- Joins a robot's upper arm to its elbow joint, and leads the cables from one to the other.
- Datum: the elbow's axis and the joint's output face; plus points away from the joint.
- Joint: a 20 mm spigot, six M5 screws and two 5 mm dowels, which stand 7 mm high, on a 36 mm circle. It gives 84 N m, 158 at peak.
- A 96 mm ring round the output turns 1 mm below the face. The forearm's housing sweeps past 36 mm below it.
- Upper arm: a flat flange 119 mm from the axis; its centreline runs 18 mm below the axis. Fixing places lie 25.5 mm above and below that line, at −22, −2, +18 and +38 mm. Six take M4 screws; upper −2 and lower +18 take 5 mm dowels.
- Cables arrive through 22 mm holes on the centreline at −6 and +29 mm. They must be reachable.
- Bending at the flange: 180 N m, at the joint's peak torque with the hand's force 863 mm from the axis.
- Rain. 40 a year.

The arm's flange reaches well below the joint's face, while the joint's ring needs that space near the axis. So the block is stepped. It is 76 mm deep at the arm, and a 102 mm recess clears the ring by 3 mm all round. Its lowest face, at −30 mm, passes 6 mm above the forearm's housing.

At one a robot, milling from a 6061 block beats a casting. The large pocket opens away from the joint, so cutter and hands both reach in, and a screwed lid shuts it. Walls are 4 mm, with 9 mm inside corners for a stout cutter. Toward the arm the pocket goes deeper, to meet the lower cable hole.

The joint's floor is 8 mm thick. At peak torque each of the two dowels carries 158/0.036 = 4.4 kN, or 125 MPa in bearing. At the arm, 180 N m over rows 51 mm apart puts about 1.2 kN on each M4 screw, well within its strength.

The model, in build123d:

```python
"""Elbow block, drawn in the upper arm's frame: x runs along the arm toward the elbow, y down, z away from the joint.
The elbow's axis lies at x = 685, y = -18, and the joint's output face at z = 26."""

import math
from types import SimpleNamespace as Sizes
from build123d import *

PITCH = {2: 0.4, 2.5: 0.45, 3: 0.5, 4: 0.7, 5: 0.8, 6: 1, 8: 1.25, 10: 1.5}
CLEARANCE = {2: 2.4, 2.5: 2.9, 3: 3.4, 4: 4.5, 5: 5.5, 6: 6.6, 8: 9}
HEAD = {2: 3.8, 2.5: 4.5, 3: 5.5, 4: 7, 5: 8.5, 6: 10, 8: 13, 10: 16}
LEAD_IN = 0.5
PRESS = 0.03  # on the diameter
SLIP = 0.04
PRESSER_GAP = 0.1  # inside the joint; it shapes nothing here


def joint_sizes(**given):
    j = Sizes(**given)
    j.bearing_end = j.face + j.bearing[2]
    j.hub_z = j.face + PRESSER_GAP
    j.cup_z = j.bearing_end + j.shoulder
    j.spline_z = j.cup_z + j.cup
    j.plate_z = j.spline_z + j.spline_w
    j.motor_z = j.plate_z + j.plate
    j.stack_z = j.motor_z + j.coil + 1
    j.wall_z = j.stack_z + j.stack + j.coil + 1.5
    j.brake_z = j.wall_z + 7.5
    j.encoder_z = j.brake_z + j.brake
    j.end = j.encoder_z + 5
    j.lead = max(j.brake_d / 2 + 2.5, j.stator / 2 - 3)
    return j


BIG = dict(shaft=17, shaft_bearing=(17, 26, 5), tube=12, tube_bearing=(12, 18, 4), face=7, shoulder=5, spigot=20, ratio=160, plate=8, foot=5, spline_count=12, count=8, start=0, dowelled=True)
JOINT_25 = joint_sizes(size=25, spline=85, spline_w=10, spline_pcd=75, screw=4, teeth=63.5, room=68, cup=22, boss=(40, 20, 30, 5), cup_screw=6, bearing=(50, 80, 13), flange=58, seal=66,
                       ring=(96, 87, 3), output=(36, 5), stator=60, stack=16, coil=4.5, rotor=42, brake_d=56, brake_screw=3, brake=14, **BIG)
ELBOW = (685, -18)
COLLAR = 15
UPPER_TUBE = (165, 560)
TENON_BORES = (20, 55)
TENON_BORE = 22
BLOCK_HALF, BLOCK_R, BLOCK_Z, BLOCK_FLOOR, ELBOW_FACE = 31, 48, (-4, 72), 6.5, 26
TENON_FLANGE = 6
TENON_FLANGE_Y = 25.5
TENON_FLANGE_Z = (4, 24, 44, 64)
BLOCK_LID_SCREWS = ((581, 25), (581, -25), (660, 25), (685, -60), (727, -18))
X = Vector(1, 0, 0)
Z = Vector(0, 0, 1)
DOWN = (Align.CENTER, Align.CENTER, Align.MAX)
CUT = Mode.SUBTRACT


def polar(r, degrees, centre=(0, 0)):
    return centre[0] + r * math.cos(math.radians(degrees)), centre[1] + r * math.sin(math.radians(degrees))


def at(point, way=Z):
    """A place whose z points along way: out of a hole, or toward a screw's head."""
    return Location(Plane(origin=point, z_dir=way))


def spots(points, z, way=Z):
    return [at((x, y, z), way) for x, y in points]


def circle(pcd, count, z, way=Z, start=0, centre=(0, 0)):
    return spots([polar(pcd / 2, start + 360 * k / count, centre) for k in range(count)], z, way)


def within(frame, places):
    return [frame * p for p in places]


def outline(points, radius=0):
    """A polygon; a point's third value, or else radius, rounds its corner."""
    twice_area = sum(a[0] * b[1] - a[1] * b[0] for a, b in zip(points, points[1:] + points[:1]))
    with BuildSketch() as sketch:
        Polygon(*[p[:2] for p in points][::1 if twice_area > 0 else -1], align=None)
        for p in points:
            if r := p[2] if len(p) > 2 else radius:
                fillet(sketch.vertices().sort_by_distance((p[0], p[1], 0))[0], r)
    return sketch.sketch


def oblong(x0, x1, y0, y1, radius=0):
    return outline([(x0, y0), (x1, y0), (x1, y1), (x0, y1)], radius)


def round_face(d, centre=(0, 0)):
    with BuildSketch() as sketch:
        with Locations(centre):
            Circle(d / 2)
    return sketch.sketch


def slot(a, b, wide):
    with BuildSketch() as sketch:
        SlotCenterPoint(((a[0] + b[0]) / 2, (a[1] + b[1]) / 2), b, wide)
    return sketch.sketch


def eased(sketch, radius):
    """The sketch as a round cutter leaves it: a pocket with a positive radius, an outside with a negative one."""
    return offset(offset(sketch, -radius, mode=Mode.PRIVATE), radius, mode=Mode.PRIVATE)


def layer(sketch, z0, z1, mode=Mode.ADD, plane=Plane.XY):
    """Extrudes the sketch from z0 to z1 above the plane."""
    extrude(plane.offset(z0) * sketch, amount=z1 - z0, dir=plane.z_dir, mode=mode)


def disc(d, z0, z1, mode=Mode.ADD, centre=(0, 0), plane=Plane.XY):
    layer(round_face(d, centre), z0, z1, mode, plane)


def spun(points, mode=Mode.ADD, frame=Pos()):
    """Revolves a half section of (diameter, z) points about z; a point's third value chamfers its corner."""
    corners = []
    for before, p, after in zip(points[-1:] + points, points, points[1:] + points[:1]):
        here = Vector(p[0] / 2, 0, p[1])
        corners += [here + (Vector(q[0] / 2, 0, q[1]) - here).normalized() * p[2] for q in (before, after)] if len(p) > 2 else [here]
    revolve(frame * Face(Wire.make_polygon(corners)), Axis.Z.located(frame), mode=mode)


def drill(places, d, depth):
    with Locations(*places):
        Cylinder(d / 2, depth, align=DOWN, mode=CUT)


def tap(places, size, depth):
    """Blind threads of that depth, with the core hole and drill point under them."""
    core, bottom = size - PITCH[size], -depth - 2 * PITCH[size]
    core = round(core, 1) if size != 2.5 else core
    with BuildPart(mode=Mode.PRIVATE) as hole:
        spun([(0, 0), (size, 0), (size, -depth), (core, -depth), (core, bottom), (0, bottom - 0.3 * core)])
    with Locations(*places):
        add(hole.part, mode=CUT)


def clear(places, size, depth, counterbore=0):
    drill(places, CLEARANCE[size], depth)
    if counterbore:
        drill(places, math.ceil(2 * HEAD[size] + 0.6) / 2, counterbore)


def seat(d, z, depth, frame=Pos()):
    """A bore with a lead-in, from the face at z; depth runs along +z, or along -z if it is negative."""
    lead = math.copysign(LEAD_IN, depth)
    spun([(0, z), (d + 2 * LEAD_IN, z), (d, z + lead), (d, z + depth), (0, z + depth)], CUT, frame)


def output_places(j, z, pinned):
    return [p for k, p in enumerate(circle(j.output[0], j.count, z, -Z, j.start)) if (j.dowelled and k % 4 == 2) == pinned]


def output_screws(j, z):
    return output_places(j, z, False)


def output_dowels(j, z):
    """A pair of dowels carries the torque from the joint to the block."""
    return output_places(j, z, True)


def joint_flange(j, frame, thick, counterbore=0):
    """Cuts the pilot hole and the holes for screws and dowels of a joint's output into the link that is being built."""
    seat(j.spigot + SLIP, 0, -thick, frame)
    clear(within(frame, output_screws(j, -thick)), j.output[1], thick, counterbore)
    if j.dowelled:
        drill(within(frame, output_dowels(j, -thick)), j.output[1] + SLIP, thick)


ELBOW_JOINT_ON_ARM = Pos(*ELBOW, ELBOW_FACE) * Rot(180, 0, 0)
LINK_FLOOR = 8


def block_face(inset, corner):
    x = UPPER_TUBE[1] + COLLAR
    return round_face(2 * (BLOCK_R - inset), ELBOW) + outline([(x + inset, inset - BLOCK_HALF, corner), (ELBOW[0], inset - BLOCK_HALF), (ELBOW[0], BLOCK_HALF - 1 - inset), (x + inset, BLOCK_HALF - 1 - inset, corner)])


BLOCK_X = UPPER_TUBE[1] + TENON_FLANGE
BLOCK_PLUG = at((584, 9, BLOCK_Z[0]), -Z)  # an M4 thread through the underside, for a cable clip; a button screw plugs it against rain


def tenon_flange_places(x, pinned):
    """Screws in the corners and two of the places between; dowels in the other two."""
    return [at((x, s * TENON_FLANGE_Y, z), -X) for s in (-1, 1) for k, z in enumerate(TENON_FLANGE_Z) if (k == (1 if s < 0 else 2)) == pinned]


x, (z0, z1), floor = UPPER_TUBE[1], BLOCK_Z, ELBOW_FACE + LINK_FLOOR
posts = [slot(p, q, 11) for p, q in zip(BLOCK_LID_SCREWS, ((571, 35), (571, -35), (660, 40), (685, -75), (742, -18)))]
with BuildPart() as block:
    layer(eased(block_face(0, 0) + oblong(BLOCK_X, x + COLLAR + 1, -BLOCK_HALF, BLOCK_HALF - 1), -11), z0, z1)
    disc(JOINT_25.ring[0] + 6, z0, ELBOW_FACE, CUT, ELBOW)
    room = eased(block_face(4, 0) - posts, 9)
    layer(room, floor, z1, CUT)
    layer(eased(block_face(4, 0) - posts & oblong(x, ELBOW[0] - 58, -BLOCK_R, BLOCK_R), 9), z0 + BLOCK_FLOOR, z1, CUT)
    drill([BLOCK_PLUG], 4, BLOCK_FLOOR)
    drill([at((BLOCK_X, 0, z), -X) for z in TENON_BORES], TENON_BORE, COLLAR + 6)
    tap(tenon_flange_places(BLOCK_X, False), 4, 11)
    drill(tenon_flange_places(BLOCK_X, True), 5 - PRESS, 10)
    joint_flange(JOINT_25, ELBOW_JOINT_ON_ARM, LINK_FLOOR)
    tap(spots(BLOCK_LID_SCREWS, z1), 3, 7)

result = block.part
```
